- Three places in each robot need it, so 1,200 a year: on two motor shafts and one belt idler.
- It holds a hub or a bearing ring on the end of an 8 mm shaft, under one M3 x 8 cap screw with a 5.5 mm head.
- Datum: the shaft's end face. The clamped piece stands 0.5 mm past it.
- The motor shafts' threaded holes are 7.2 mm deep.
- On the motor shafts it bears on hubs 16 mm across.
- On the idler it bears on a ball bearing's inner ring, 8 to 11.4 mm across. It must not touch the seal or the outer ring.
- One place is reached only through a 14 mm hole.
- It turns with the shaft, at up to about 6,100 rpm.

The bearing is the tightest of the three places, so it sizes the washer for all. At 10.6 mm across, the washer lies on the 11.4 mm inner ring and, when it is centred, bears 1.3 mm wide outside the 8 mm bore. A standard M3 washer, 7 mm across, would drop into that bore.

Its hole lets it sit 0.2 mm off centre on the screw. A washer 11.2 mm across could then stand 0.1 mm past the ring, over the seal. At 10.6 mm, it still ends 0.2 mm inside the ring's edge when off centre, and bears at least 1.1 mm wide.

It is 1.5 mm thick. With the 0.5 mm gap, the 8 mm screw then reaches 6 mm into the shaft, two diameters of thread, and doesn't touch the hole's end. The 3.4 mm hole clears the screw.

Parted from free-cutting bar, each washer takes one short turning cycle. It is blackened against rust.

The model, in FreeCAD:

```python
"""Small end washer. z = 0 is the face that bears on the clamped piece, 0.5 past the shaft's end; z runs away from the shaft."""

import FreeCAD as App
import Part
from FreeCAD import Vector

CLEAR = {3: 3.4, 4: 4.5, 5: 5.5, 8: 9}
END_SCREW = 3
OUTSIDE = 10.6  # stays on the idler bearing's inner ring, 11.4 across, even 0.2 off centre


def ring(outer, inner, z0, z1):
    base = Vector(0, 0, z0)
    return Part.makeCylinder(outer / 2, z1 - z0, base).cut(Part.makeCylinder(inner / 2, z1 - z0, base))


def end_washer(end_screw, outer):
    return ring(outer, CLEAR[end_screw], 0, end_screw / 2)


washer = end_washer(END_SCREW, OUTSIDE)

result = washer
Part.show(result)
```
